The thin belly shell of a survey drone needs something firm to screw to at the tail. This bracket hangs under the lower frame plate and provides it.

Datum: frame centre in the plane of the arms; x aft, y right, z up; mm.
- Frame plate: underside at z = -9.5, with M3 screws coming up at (96, ±37).
- Belly shell: 1.3 thick, M3 screws at about (96, ±48, -28.8) on its outer face. There the outward normal is about (0.21, ±0.66, -0.72).
- Two M2.5 lock nuts, 5 across flats, sit under the plate at (99.5, ±6.5) and must stay reachable.
- Each shell screw pulls up to 10 N in a hard landing, and is undone at every workshop service.
- 0 to 50 °C, some damp.
- One per aircraft, 120 a year.

The shell's screws meet a skin that slopes two ways, while the plate above is flat. Printing gives both faces in one piece, and ASA stands the heat. It prints on the flat face that meets the plate.

A web 104 mm long, 9 wide and 3 thick lies against the plate and takes its two screws. At each end a block reaches down to the shell and is cut parallel to the skin, so the shell seats flat when its screw is tightened. Each block has a 4 mm hole, 6.2 deep and square to the skin, for an M3 heat-set insert. Threads cut in the plastic would wear out with repeated service.

The holes lean inward and forward, and set the blocks' shape. Each block follows the shell's inner face all the way, round the belly's edge too. A flat underside at z = -29 would also clear that edge, but each hole's mouth would break 0.2 mm through it. The blocks reach 1 mm further forward than the web, which leaves 2.2 mm of plastic in front of the tip of a 5 mm insert. It wants about 1.6, and a block flush with the web would leave only 1.2. The 10 N wouldn't pull the insert out even then, but pressing it in hot could bulge or split the block.

A 2 mm rib stiffens the web between its screws, hanging 12.5 mm below the plate. It runs along the web's front edge, because two 9 mm round cut-outs behind it leave room for the nuts and a socket. They leave 3.5 mm of web at the narrowest, where the rib carries on.

The model, in CadQuery:

```python
"""Tail bulkhead."""

import math
import cadquery as cq

M3_CLEAR = 3.4
SEAM_X, HULL_X = 110, 120
BELLY = 58
BELLY_ROWS = ((0, 78, 16, 36, BELLY, 14, 22), (30, 78, 16, 36, BELLY, 14, 22), (45, 78, 16, 36, 55.5, 14, 22), (60, 74.5, 16, 37, 49.5, 14, 21), (80, 68.5, 16, 39, 41.5, 14, 19), (95, 63, 16, 41, 35.5, 13, 17), (SEAM_X, 57.5, 16, 43, 30, 12, 14))
SHELL_STEP = 10  # between the sections of a shell
SHELL_DRAFT = 3  # degrees on the belt
SHELL_WALL = 1.3
RIM = 2  # each shell's rim stands off the arm plane
SHELL_SCREW_Y = 48  # on the lower flank, at each bulkhead
DOOR_BOLTS = [(99.5, -6.5), (99.5, 6.5)]
PLATE_T = 2
GAP = 15  # between the plates
DECK = GAP / 2 + PLATE_T  # outer face of either plate
STANDOFF_X, STANDOFF_Y = (68, 96), 37
BULKHEAD_T = 9
BULKHEAD_WEB = 3
BULKHEAD_RIB = 2
BULKHEAD_REACH = 1  # the blocks stand so far forward of the web, to leave plastic round the inserts' tips
TONGUE_Z = -22


def eased(rows, x):
    """The row at x, on curves that pass through the given rows and never overshoot them."""
    rates = [[(v - u) / (b[0] - a[0]) for u, v in zip(a, b)] for a, b in zip(rows, rows[1:])]
    slopes = [rates[0], *([2 * p * q / (p + q) if p * q > 0 else 0 for p, q in zip(a, b)] for a, b in zip(rates, rates[1:])), rates[-1]]
    k = max([0, *(i for i in range(len(rows) - 1) if rows[i][0] <= x)])
    h = rows[k + 1][0] - rows[k][0]
    t = (x - rows[k][0]) / h
    return [(1 + 2 * t) * (1 - t) ** 2 * a + t * (1 - t) ** 2 * h * p + t * t * (3 - 2 * t) * b + t * t * (t - 1) * h * q for a, b, p, q in zip(rows[k], rows[k + 1], slopes[k], slopes[k + 1])]


def contour(rows, x, inset=0):
    """A quarter of the skin at x as (y, z): foot of the belt, then start, middle and end of the shoulder's arc and of the crown's."""
    _, width, shoulder, crown, height, *radii = eased(rows, abs(x))
    corners = [cq.Vector(width, 0), cq.Vector(width - shoulder * math.tan(math.radians(SHELL_DRAFT)), shoulder), cq.Vector(crown, height), cq.Vector(0, height)]
    points = [(width - inset, 0)]
    for before, corner, after, radius in zip(corners, corners[1:], corners[2:], radii):
        a, b = (before - corner).normalized(), (after - corner).normalized()
        half, inward = a.getAngle(b) / 2, (a + b).normalized()
        centre = corner + inward * (radius / math.sin(half))
        ways = [(corner + a * (radius / math.tan(half)) - centre).normalized(), inward * -1, (corner + b * (radius / math.tan(half)) - centre).normalized()]
        points += [(centre + way * (radius - inset)).toTuple()[:2] for way in ways]
    return points


def section(x, inset):
    """Belts, shoulders, flanks and crown of the lower half at x, closed along the arm plane."""
    right = [(y, -z) for y, z in contour(BELLY_ROWS, x, inset)]
    p = right + [(-y, z) for y, z in reversed(right)]
    outline = cq.Workplane("YZ", origin=(x, 0, 0)).moveTo(*p[0])
    for k in range(0, 12, 3):
        outline = outline.lineTo(*p[k + 1]).threePointArc(p[k + 2], p[k + 3])
    return outline.lineTo(*p[13]).close().val()


def hull(inset=0):
    """The solid below the arm plane, so far inside the skin; it runs on past the shell's ends."""
    return cq.Solid.makeLoft([section(x, inset) for x in range(-HULL_X, HULL_X + 1, SHELL_STEP)])


def shell_screw_plane(skin, x, y):
    """On the lower shell's flank at that place, with z pointing out."""
    line = cq.Edge.makeLine(cq.Vector(x, y, -RIM), cq.Vector(x, y, -2 * BELLY))
    hit = min(line.intersect(skin).Vertices(), key=lambda v: v.Z)
    flank = min(skin.Faces(), key=lambda f: f.distance(hit))
    point = cq.Vector(hit.X, hit.Y, hit.Z)
    return cq.Plane(origin=point, normal=flank.normalAt(point))


# Hangs under an end of the lower plate and takes the lower shell's screws
x = STANDOFF_X[1]
rib = (
    cq.Workplane("XY", origin=(x + (BULKHEAD_RIB - BULKHEAD_T) / 2, 0, -DECK))
    .rect(BULKHEAD_RIB, 2 * STANDOFF_Y - 9)
    .extrude(TONGUE_Z + DECK)
)
web = (
    cq.Workplane("XY", origin=(x, 0, -DECK))
    .rect(BULKHEAD_T, 2 * SHELL_SCREW_Y + 8)
    .extrude(-BULKHEAD_WEB)
)
blocks = (
    cq.Workplane("XY", origin=(x - BULKHEAD_REACH / 2, 0, -DECK))
    .pushPoints([(0, -SHELL_SCREW_Y + 1.9), (0, SHELL_SCREW_Y - 1.9)])
    .rect(BULKHEAD_T + BULKHEAD_REACH, 11.8)
    .extrude(-BELLY)
)
rear = web.union(rib).union(blocks).intersect(cq.Workplane(obj=hull(SHELL_WALL)))  # the blocks end on the shell's inner face

skin = hull()
for y in (-SHELL_SCREW_Y, SHELL_SCREW_Y):
    screw_bore = (
        cq.Workplane(shell_screw_plane(skin, x, y))
        .workplane(offset=-SHELL_WALL)
        .circle(2)
        .extrude(6.2, both=True)
    )
    rear = rear.cut(screw_bore)  # M3 heat-set insert; the outer half only opens the mouth

standoff_holes = (
    cq.Workplane("XY", origin=(0, 0, -DECK))
    .pushPoints([(x, -STANDOFF_Y), (x, STANDOFF_Y)])
    .circle(M3_CLEAR / 2)
    .extrude(-BELLY)
)
nut_room = (
    cq.Workplane("XY")
    .pushPoints(DOOR_BOLTS)
    .circle(4.5)
    .extrude(-BELLY / 2)
)  # room for the two lock nuts under the plate, and a socket

result = rear.cut(standoff_holes).cut(nut_room)
```
